- Holds two motor leads, 4.5 and 3.5 mm thick, where they pass from a robot's forearm into its bending wrist. It turns with the wrist.
- Datum: two lugs in the wrist housing, whose faces are square to the wrist axis. Their M3 threads are 38 mm apart, on a line 17 mm from that axis, and take M3 × 6 button-head screws with heads 1.65 mm high.
- Beside the lugs: a motor case reaches 12.9 mm from the axis toward that line, at the lugs' level.
- Outward: a fixed sleeve of 54 mm bore, centred on the axis, extends from 5 to 27 mm above the lugs. The part passes through it and must not touch it over ±125°.
- The leads are to be held beyond the sleeve, with cable ties 3.6 mm wide. A cover lies 50 mm above the lugs.
- Light pull only; nothing may chafe the leads. 300 a year.

The leads must be held outside the sleeve but move with the wrist, so the holder has to reach out through the sleeve's bore. A bent strip of 2 mm S235 does that.

The foot is a bar 7 mm wide with 3.4 mm holes 38 mm apart. Its inner edge lies 13.5 mm from the wrist axis, 0.6 mm clear of the motor. The screws' heads reach 28 mm from the axis, so they turn under the sleeve's end. Button heads end 3.65 mm above the lugs, 1.35 mm short of it; the 3 mm head of a cap screw would touch it.

The leg is 10 mm wide and 46 mm high. Its outer face stands 25 mm from the axis, so its corners run at 25.5 mm radius inside a 27 mm bore. It ends about 4 mm below the cover.

Two slots, 5 × 2 mm, are centred 32 and 42 mm up. The 8 mm between them is just the width of both leads side by side, and one tie goes through both slots and round them.

The blank is laser-cut and bent once. Tumbling removes the sharp edges, and zinc protects it.

CAD program (CadQuery, mm):

```python
"""Cable post."""

import cadquery as cq

CLEAR = {3: 3.4, 4: 4.5, 5: 5.5, 6: 6.6, 8: 9, 10: 11}  # ISO 273 medium
BRACKET_T = 2
WRIST_LEAD = 4.5
ENCODER_LEAD = 3.5
POST_W = 10
POST_H = 46
POST_FOOT = 7
POST_HOLES = [(8, -19), (8, 19)]
POST_TIE_Z, POST_SLOT = 33, (5, 2)


def angle_iron(foot, leg, width):
    """A bent strip: its foot lies on z = 0, and the outside of its leg at x = 0."""
    t = BRACKET_T
    return (
        cq.Workplane("XZ")
        .moveTo(2 * t, 0)
        .lineTo(foot, 0)
        .lineTo(foot, t)
        .lineTo(2 * t, t)
        .tangentArcPoint((t, 2 * t), relative=False)
        .lineTo(t, leg)
        .lineTo(0, leg)
        .lineTo(0, 2 * t)
        .tangentArcPoint((2 * t, 0), relative=False)
        .close()
        .extrude(width / 2, both=True)
    )


POST_SLOTS = [POST_TIE_Z - POST_SLOT[1] / 2, POST_TIE_Z + WRIST_LEAD + ENCODER_LEAD + POST_SLOT[1] / 2]


def make_cable_post():
    """The two leads cross the outside of its leg, and are tied through its slots."""
    (x, y0), (_, y1) = POST_HOLES
    bar = (
        cq.Workplane("XY")
        .moveTo(x, (y0 + y1) / 2)
        .slot2D(y1 - y0 + POST_FOOT, POST_FOOT, 90)
        .pushPoints(POST_HOLES)
        .circle(CLEAR[3] / 2)
        .extrude(BRACKET_T)
    )
    slots = (
        cq.Workplane("YZ")
        .pushPoints([(0, z) for z in POST_SLOTS])
        .rect(*POST_SLOT)
        .extrude(BRACKET_T)
        .edges("|X")
        .fillet(0.5)
    )
    return angle_iron(x, POST_H, POST_W).union(bar).cut(slots)


result = make_cable_post()
```
